Two 45 × 68 × 12 ball bearings carry an overhung bevel gear and have to stand 50 mm apart on its 45 mm journal. Design what keeps their inner rings at that distance: a circlip behind the second bearing holds the stack together, the gear's thrust of about 270 N passes through it, and it turns with the journal at 2,400 rpm inside a 68 mm bore. The bearings are open, and grease has to pass along that bore from one to the other. Yearly need: 600.

A plain tube round the journal does the job. Its length is the one size that matters, 50 mm with square ends, because a skewed end would tilt the inner rings.

The bore is 45.2 mm, so it slides on without touching the journal's fit. I keep the outside down to 49.5 mm. It then bears on the inner rings only, clear of balls and cages, and leaves more than 9 mm all round for the grease. The wall of 2.15 mm has about 320 mm² of section, so the thrust causes less than 1 MPa.

I turn it from S355 tube, since solid bar would mostly become chips. Small chamfers at the ends keep burrs off the bearing faces. It needs no hardening, as nothing slides on it.

CAD program (CadQuery, mm):

```python
"""Large spacer."""

import cadquery as cq

shaft, length = 45, 50
lead = 0.3  # lead-in chamfer

result = (
    cq.Workplane("XY")
    .circle((shaft + 4.5) / 2)
    .circle((shaft + 0.2) / 2)
    .extrude(length)
    .edges("%CIRCLE")
    .chamfer(lead)
)
```
